In a spring-applied holding brake, this plate is pushed onto a friction disc by springs and pulled off by a magnet. It moves 0.2 mm and must not turn.

Datum: the shaft axis, with angles seen from the disc's side. The magnet body is 114 mm across, with ring poles from 62 to 73 and from 90 to 114 mm. Six springs of 150 N each press at radius 51, every 60° from 0°. On the other side is the disc, 92 mm across, friction 0.4 at a mean radius of 39 mm. Three fixed steel pins, 8 mm in diameter, stand at radius 51, at 30°, 150° and 270°. A driving hub turns inside, 55.5 mm over its corners.

The motor's leads pass the brake at 90°, in a lane 34 mm wide that begins 47.5 mm from the axis. Dry, up to 120 °C. 3,000 a year.

The plate carries flux, so it is plain low-carbon steel, S235. I cut it by laser and grind both faces, since any bow eats into a 0.2 mm gap.

Thickness follows from the magnet. The inner pole has 1,166 mm² of face, and its flux turns outwards through the plate at 73 mm diameter. At 4.6 mm thick that section is π x 73 x 4.6 = 1,055 mm², nearly the same, so the plate doesn't choke the pole by much.

The disc drags with 900 x 0.4 x 39 mm = 14 N m, which is 92 N on each pin. Radial slots 8.4 mm wide, open at the rim, slide on the pins with 0.2 mm each side. They end at radius 46.8, just outside the disc, so the friction face stays whole. The outline is the magnet's 114 mm, with a notch for the leads, and the 62 mm bore clears the hub's corners by 3 mm.

The model, in CadQuery:

```python
"""Brake armature."""

import cadquery as cq

brake_d = 114
cable_notch, cable_notch_floor, cable_notch_r = 34, 47.5, 5.5
brake_circle = 102
spacer_angles = (30, 150, 270)
plate = 4.6
plate_bore = 62
spacer_d = 8
spacer_play = 0.4

# the notch that the motor's leads pass through
notch = (
    cq.Workplane("XY")
    .center(0, cable_notch_floor + cable_notch / 2)
    .rect(cable_notch, cable_notch)
    .extrude(plate)
    .edges("|Z")
    .fillet(cable_notch_r)
)

armature = (
    cq.Workplane("XY")
    .circle(brake_d / 2)
    .circle(plate_bore / 2)
    .extrude(plate)
    .cut(notch)
    .polarArray((brake_circle + spacer_d) / 2, spacer_angles[0], 360, len(spacer_angles))
    .slot2D(2 * spacer_d + spacer_play, spacer_d + spacer_play)
    .cutBlind(plate)
)

result = armature
```
